We need the coil that lights a plasma inside a quartz tube, at 13.56 MHz. Installed in its shield it should have about 1.6 µH, an estimate.

Positions are from the specimen, which sits on the tube's axis; "forward" is toward the operator, and left and right are as he sees them.

- The tube is 71 mm across. The coil is slid over it from one end.
- Two upright sockets, 6.1 mm bore and 12 mm deep, have their floors 71 mm below the axis. The feed socket is 82 mm forward and 40 mm right, the return socket 16 mm forward and 40 mm left.
- An insulating support under the coil has five notches, 7 mm wide at 12 mm pitch, from 25 to 73 mm forward. Their floors are 43 mm below the axis.
- Earthed metal: shield walls 63 mm to each side, and 10 mm rods along the tube, 55 mm to each side, above and below the axis.

The current is at most √(40 W / 0.2 Ω) = 14 A, while striking. Fan air passes along the tube. Yearly need: 80.

At 13.56 MHz the current stays within about 0.02 mm of the surface, so surface is what counts. I wind the coil from 6 mm soft copper rod and silver plate it.

The mean diameter is 80. That leaves 1.5 between wire and quartz all round, and 20 to the shield's walls.

There are 5.5 turns at a pitch of 12. In the open they give 40² × 5.5² / (25.4 × (9 × 40 + 10 × 66)) = 1.9 µH, and the shield lowers that. The half turn brings the two ends out on opposite sides, above their sockets.

The winding is left-handed. The wire then rises from the feed socket on the right, and both leads run straight on from the coil; a right-handed coil would need a hairpin at each end. The leads are 71 long and reach the socket floors. They pass the earthed rods at 15 − 5 − 3 = 7 mm.

The last turn ends 16 − 3 = 13 mm short of the specimen.

CAD program (build123d, mm):

```python
"""Antenna. Left-handed, so that it is fed at the end that is further from the specimen.

The origin is on the tube's axis at the fed end, 82 forward of the specimen; x points left, y up and z back toward the specimen.
"""

from build123d import *

FRONT = (0, -1, 0)
ANTENNA_WIRE = 6
ANTENNA_R = 40
ANTENNA_PITCH = 12
ANTENNA_TURNS = 5.5
ANTENNA_LEAD = 71


def coil(wire, radius, pitch, turns, lead):
    """A right-handed coil along z whose two leads point to -y."""
    with BuildPart() as winding:
        with BuildLine():
            Helix(pitch, pitch * turns, radius)
        with BuildSketch(Plane.XZ):
            with Locations((radius, 0)):
                Circle(wire / 2)
        sweep(is_frenet=True)
        extrude(winding.faces().filter_by(GeomType.PLANE), lead, FRONT)
    return winding.part


with BuildPart() as antenna:
    add(coil(ANTENNA_WIRE, ANTENNA_R, ANTENNA_PITCH, ANTENNA_TURNS, ANTENNA_LEAD))
    mirror(about=Plane.YZ, mode=Mode.REPLACE)

result = antenna.part
```
